Please design the sliding ring that guides one end of a flattened piston. y runs outward from the yoke's end face, z up from the bore's axis.

The bore is anodised extruded aluminium, a rounded rhombus 62 x 26.8 mm with 14° flanks. The ring has y 0 to 32. Its seat on the glass-filled nylon piston end follows the bore's outline, 2.4 mm inside it at y 0 and 2.1 mm at y 32. The nylon swells with moisture.

A seal belt 14 mm wide, its underside crowned to 32 mm, comes up through a channel 15.6 mm wide in the piston end. It rises on a 40 mm radius and reaches its seat, level with the bore's crown, at y 32. There it closes a slot 6.5 mm wide along the bore's crown, which the ribs on its back grip. The ring must press it up there without rubbing its outer edges, which seal. The channel's floor is 2.6 mm below the crown at y 32.

Loads are 200 N of lift or 102 N sideways, at up to 0.5 m/s with grease, and some 400 N of lift for an instant at a hard stop. Quantity: 6,000 a year.

Acetal slides well on anodised aluminium and hardly swells, and this shape needs injection moulding.

The outside is parallel, so that it bears along its length, with a 1.5 mm lead-in at each end. It has 0.2 mm of play a side on the flanks and 0.3 mm at the tips, for the extrusion's scatter and the nylon's swelling. The inside matches the tapered seat, which leaves a wall of about 2 mm. The mould parts on the bore's axis, so the running face needs no draft.

The top is open for the belt, except for a 6 mm bridge at the outer end. The bridge carries a saddle 11 mm wide, crowned like the belt and curved to its 40 mm rise. It brings the belt to within 0.2 mm of its seat. Beyond the saddle's sides the ring drops 0.3 mm lower, so the belt's sealing edges run free.

The model, in CadQuery:

```python
"""Wear ring. Parallel outside, so that it bears along its length. It is open at the top for the belt, but for a bridge that carries a saddle.
The saddle is crowned like the belt's underside and presses its ribs back into the slot; the belt's sealing edges run free.
The ring's play leaves room for the extrusion's scatter, and for the piston end to swell with moisture and heat."""

from math import atan, cos, radians, sin, sqrt, tan
import cadquery as cq

SLOPE = 14                            # of the roof and of the bore's flanks
DRAFT = 0.6                           # on mouldings
EDGE = 0.4                            # broken edges and lead-ins
PLAY = 0.2                            # a side, between a moulding and its seat
BORE_Z, BORE_W, BORE_END_R, BORE_CROWN_R = 22, 62, 8.5, 32
BORE_END_X = BORE_W / 2 - BORE_END_R
BORE_HALF_H = (BORE_END_R - BORE_CROWN_R) / cos(radians(SLOPE)) + BORE_END_X * tan(radians(SLOPE)) + BORE_CROWN_R
BORE_TOP = BORE_Z + BORE_HALF_H
SEAT_X = 7
SEAT_Z = BORE_TOP - BORE_CROWN_R + sqrt(BORE_CROWN_R**2 - SEAT_X**2)
BELT_SPAN, BELT_DROP = 65, 15
WAVE_FOOT_R = 40
YOKE_L = 66
WEAR_L, WEAR_INSET, WEAR_TAPER, WEAR_LEAD = 32, 2.4, 0.3, 1.5
WEAR_PLAY, WEAR_TIP_PLAY = 0.2, 0.3                                                       # a side in the extruded bore: on its flanks, and across its width
SADDLE_W, SADDLE_T, SADDLE_START, BRIDGE_L = 11, 2.6, 12, 6                               # on the wear ring
CHANNEL_W = 15.6
CHANNEL_PLAY = 0.3


def across(y=0, z=0):
    """The plane across the cylinder at y; its axes are x and z, and it faces -y."""
    return cq.Workplane("XZ", origin=(0, y, z))


def rhombus(y, inset=0, blunt=0):
    """The bore's outline at y, moved inward by inset; a larger radius takes both tips back by blunt."""
    s, c = sin(radians(SLOPE)), cos(radians(SLOPE))
    crown_r, end_r = BORE_CROWN_R - inset, BORE_END_R - inset + blunt * s / (1 - s)
    tip = BORE_W / 2 - inset - blunt
    a = (crown_r * s, BORE_HALF_H - BORE_CROWN_R + crown_r * c)
    b = (tip - end_r + end_r * s, end_r * c)
    outline = across(y).moveTo(b[0], -b[1])
    for k in (1, -1):
        outline = (
            outline
            .threePointArc((k * tip, 0), (k * b[0], k * b[1]))
            .lineTo(k * a[0], k * a[1])
            .threePointArc((0, k * (BORE_HALF_H - inset)), (-k * a[0], k * a[1]))
            .lineTo(-k * b[0], k * b[1])
        )
    return outline.close().val()


def rhombic_body(stations, blunt=0):
    """A body along y through (y, inset) stations of the bore's outline."""
    return cq.Workplane(obj=cq.Solid.makeLoft([rhombus(y, inset, blunt) for y, inset in stations], True))


def wave_points(span, rise, z):
    """Crest, turning point and foot (y, z) of a strip's line at height z."""
    angle = 2 * atan(abs(rise) / span)
    way = 1 if rise > 0 else -1
    return (0, z + rise), (span - WAVE_FOOT_R * sin(angle), z + way * WAVE_FOOT_R * (1 - cos(angle))), (span, z)


def leaning(start, end):
    """The room between two end faces that lean away from the parting at z = 0."""
    lean = BORE_HALF_H * tan(radians(DRAFT))
    return (
        cq.Workplane("YZ", origin=(-BORE_W / 2, 0, 0))
        .polyline([(start, 0), (start + lean, -BORE_HALF_H), (end - lean, -BORE_HALF_H),
                   (end, 0), (end - lean, BORE_HALF_H), (start + lean, BORE_HALF_H)])
        .close()
        .extrude(BORE_W)
    )


def wear_seat():
    """The slight taper on which the wear ring sits over its whole length."""
    return rhombic_body([(0, WEAR_INSET), (WEAR_L, WEAR_INSET - WEAR_TAPER)])


def belt_channel(width=CHANNEL_W, taper=-1):
    """The belt's way through a piston end. Its floor stays clear of the belt, and backs the wear ring's saddle."""
    low, high = SEAT_Z - BELT_DROP - CHANNEL_PLAY, BORE_TOP - SADDLE_T
    crest, turn, foot = [(y - YOKE_L / 2, z - BORE_Z) for y, z in wave_points(BELT_SPAN, low - high, high)]
    floor_w = width + 2 * BORE_Z * tan(radians(taper))
    walls = (
        across(0, crest[1])
        .polyline([(-floor_w / 2, 0), (floor_w / 2, 0), (width / 2, BORE_Z), (-width / 2, BORE_Z)])
        .close()
        .extrude(-YOKE_L)
    )
    return (
        cq.Workplane("YZ", origin=(-BORE_W / 2, 0, 0))
        .moveTo(crest[0] - 1, crest[1])
        .lineTo(*crest)
        .tangentArcPoint(turn, relative=False)
        .tangentArcPoint(foot, relative=False)
        .lineTo(foot[0] + 1, BORE_HALF_H + 2)
        .lineTo(crest[0] - 1, BORE_HALF_H + 2)
        .close()
        .extrude(BORE_W)
        .intersect(walls)
    )


def under_belt(width, gap, above):
    """A strip that lies against the belt's hollow underside at a gap, below it or above it, where the belt curves up into its seat."""
    foot = BELT_SPAN - YOKE_L / 2
    crown_r, crown_z = BORE_CROWN_R - gap, BORE_HALF_H - BORE_CROWN_R
    side_z = crown_z + sqrt(crown_r**2 - (width / 2)**2)
    back_z = BORE_HALF_H + (2 if above else -2) * SADDLE_T
    axis_z = BORE_HALF_H - WAVE_FOOT_R
    return (
        across(foot)
        .moveTo(-width / 2, side_z)
        .threePointArc((0, crown_z + crown_r), (width / 2, side_z))
        .lineTo(width / 2, back_z)
        .lineTo(-width / 2, back_z)
        .close()
        .revolve(45, (0, axis_z), (1, axis_z))
        .intersect(across(SADDLE_START).rect(BORE_W, BORE_W).extrude(-YOKE_L))
    )


def wear_room():
    """What the piston end fills of the wear ring."""
    return wear_seat().cut(belt_channel())


start, end = PLAY, WEAR_L - PLAY
outside = rhombic_body([(start, WEAR_PLAY + EDGE), (start + WEAR_LEAD, WEAR_PLAY), (end - WEAR_LEAD, WEAR_PLAY), (end, WEAR_PLAY + EDGE)],
                       blunt=WEAR_TIP_PLAY - WEAR_PLAY)
saddle = under_belt(SADDLE_W, WEAR_PLAY, above=False).intersect(outside).intersect(belt_channel())
gap = belt_channel().intersect(across(end - BRIDGE_L).rect(BORE_W, BORE_W).extrude(YOKE_L))
ring = (
    outside
    .cut(wear_room())
    .cut(gap)
    .cut(under_belt(2 * (SEAT_X + WEAR_TIP_PLAY + PLAY), WEAR_PLAY + CHANNEL_PLAY, above=True))
    .union(saddle)
    .intersect(leaning(start, end))
)

result = ring
```
